The operator of a laboratory furnace sets and stops the heating at a panel in the machine's right side.
- It fills an opening 210 mm wide and 530 mm high between frame members; the lower edge is 965 mm above the floor.
- Four mounting blocks with M4 threads stand 87 mm either side of the middle, 11 mm inside the upper and lower members. Their faces lie 1.2 mm behind the frame's outer face, with which the panel should be flush.
- It carries a program controller (cut-out 92 × 45 mm), a temperature limiter (45 × 45 mm), both 95 mm deep, and a start and an emergency stop button (22 mm type, 45 mm deep). The stop button's head is 40 mm across.
- A wiring support crosses the rear half of the bay 280 mm above the lower edge, 60 mm behind the outer face.
- The stop button must be easy to strike alone.
- Exposed metal is earthed through an M5 ring terminal.
- Yearly need: 30.

This is a plate with holes and two folded edges, so I laser-cut it from 1.2 mm DC01 steel, fold it on a press brake and powder-coat it; 30 a year justify no tool. At 208 × 528 mm it has 1 mm of play all round, and its thickness brings it flush with the frame. Four 4.5 mm holes match the blocks.

A flat plate would be too soft for the stop button. It is held only at its corners, 508 mm apart, so a 50 N push near the middle would bend it in by about 22 mm (50 × 508³ / (48 × 210 000 × 30)), and a 100 N blow, at about 250 MPa, could bend it for good. So both long edges have flanges folded 15 mm inward, with the width kept at 208 mm. These pass almost 6 mm outside the 20 mm wide blocks and cut the give at 50 N to about 1.4 mm: 0.3 mm along the panel (50 × 508³ / (48 × 210 000 × 2200)) and 1.1 mm in the sheet between the flanges (0.017 × 50 × 208² / 33 200). Along the panel, a 100 N blow makes about 80 MPa at the flanges' edges (100 × 508 / 4 × 13.5 / 2200). The sheet round the stop button is stressed more, to about 130 MPa with the blow spread over the button's 30 mm collar (3 × 100 / (2π × 1.2²) × (1.3 × ln(2 × 208 / (π × 15)) + 1)), which is still only half of the flat plate's 250 MPa.

The controller sits at the top, centred 420 mm above the lower member, with limiter and start button side by side at 340 mm. That keeps the 95 mm deep cases above the wiring support. The buttons are only 45 mm deep and end in front of it.

The stop button is alone at 240 mm. Its head is about 75 mm from the start button's 30 mm collar (110 − 20 − 15), so a hand can strike it without touching start.

A 5 mm hole 170 mm above the lower member, toward the rear, takes a pressed-in M5 earth stud. The coat is masked there, because paint would insulate the terminal.

CAD program (build123d, mm):

```python
"""Control panel."""

from build123d import *

UP = (0, 0, 1)
RIGHT = (1, 0, 0)
LEFT = (-1, 0, 0)
BACK = (0, 1, 0)
SIDES = (-1, 1)
CUT = Mode.SUBTRACT
CLEAR = {3: 3.4, 4: 4.5, 5: 5.5, 6: 6.6, 8: 9}
STUD_D = 5
BAR = 60
HALF = BAR / 2
POST_Y = 170
MID_POST_Y = 440
WAIST_Z = 935
EAVE_Z = 1525
WAIST_TOP = WAIST_Z + HALF
BAY_FRONT, BAY_BACK = POST_Y + HALF, MID_POST_Y - HALF
PANEL_T = 1.2
PANEL_W = BAY_BACK - BAY_FRONT - 2
PANEL_SCREW_Y, PANEL_SCREW_IN = 87, 11
PANEL_FLANGE = 15  # stiffens the long edges against a blow on the stop button; it passes outside the mounting blocks
UPPER_BAY = (WAIST_TOP, EAVE_Z - HALF)
CONTROL_EARTH = (60, 170)
CONTROLS = {"Program controller": (0, 420, 92, 45), "Temperature limiter": (-25, 340, 45, 45)}  # DIN 43700 cut-outs in the right panel
STOP_BUTTON, START_BUTTON = (0, 240), (45, 340)


def square(width, height=None):
    """Four points on the corners of a centred rectangle."""
    return [(a * width / 2, b * (height or width) / 2) for a in SIDES for b in SIDES]


def at_x(x, points):
    return [(x, y, z) for y, z in points]


def shifted(points, du, dv):
    return [(u + du, v + dv) for u, v in points]


def facing(point, way, x_way=None):
    """A place whose z axis points along way."""
    return Plane(point, x_dir=x_way, z_dir=way).location


def block(x0, x1, y0, y1, z0, z1, mode=Mode.ADD):
    with Locations(((x0 + x1) / 2, (y0 + y1) / 2, (z0 + z1) / 2)):
        Box(abs(x1 - x0), abs(y1 - y0), abs(z1 - z0), mode=mode)


def rods(diameter, points, way, length, mode=Mode.ADD):
    with Locations([facing(p, way) for p in points]):
        Cylinder(diameter / 2, length, align=(Align.CENTER, Align.CENTER, Align.MIN), mode=mode)


def drill(diameter, points, way, depth):
    rods(diameter, points, way, depth, CUT)


def outline(points):
    """A polygon of (u, v) or (u, v, corner radius)."""
    with BuildSketch() as shape:
        Polygon(*[p[:2] for p in points], align=None)
        for u, v, radius in (p for p in points if len(p) == 3):
            fillet(shape.vertices().sort_by_distance((u, v, 0))[0], radius)
    return shape.sketch


def prism(points, axis, start, end, mode=Mode.ADD):
    """An outline drawn out along "x" (points are y, z), "y" (x, z) or "z" (x, y)."""
    plane, way = {"x": (Plane.YZ, RIGHT), "y": (Plane.XZ, BACK), "z": (Plane.XY, UP)}[axis]
    extrude(Pos(Vector(way) * min(start, end)) * (plane * outline(points)), abs(end - start), dir=way, mode=mode)


def folded(line, thickness):
    """The section of a sheet with square bends: line is one face, with the metal on its left. A third number is a bend's inside radius, else one thickness."""
    corners = [Vector(p[:2]) for p in line]
    lefts = [Vector(UP).cross(b - a).normalized() for a, b in zip(corners, corners[1:])]
    near, far = [line[0]], [tuple(corners[0] + lefts[0] * thickness)[:2]]
    for point, corner, before, after in zip(line[1:], corners[1:], lefts, lefts[1:]):
        inside = point[2] if len(point) == 3 else thickness
        turns_left = before.cross(after).Z > 0
        opposite = corner + (before + after) * thickness
        near.append((corner.X, corner.Y, inside + thickness * turns_left))
        far.append((opposite.X, opposite.Y, inside + thickness * (not turns_left)))
    return near + [line[-1], tuple(corners[-1] + lefts[-1] * thickness)[:2]] + far[::-1]


def flanged_panel(bay):
    """Fills a bay with 1 of play all round, its long edges folded inward; z = 0 is the rail under it."""
    height, edge = bay[1] - bay[0], PANEL_W / 2
    prism(folded([(-PANEL_FLANGE, -edge), (0, -edge), (0, edge), (-PANEL_FLANGE, edge)], PANEL_T), "z", 1, height - 1)
    drill(CLEAR[4], at_x(0, shifted(square(2 * PANEL_SCREW_Y, height - 2 * PANEL_SCREW_IN), 0, height / 2)), LEFT, PANEL_T)


with BuildPart() as panel:
    flanged_panel(UPPER_BAY)
    for y, z, width, height in CONTROLS.values():
        block(-PANEL_T, 0, y - width / 2, y + width / 2, z - height / 2, z + height / 2, CUT)
    drill(22.3, at_x(0, [STOP_BUTTON, START_BUTTON]), LEFT, PANEL_T)  # IEC 60947-5-1, 22 mm
    drill(STUD_D, at_x(0, [CONTROL_EARTH]), LEFT, PANEL_T)

result = panel.part
```
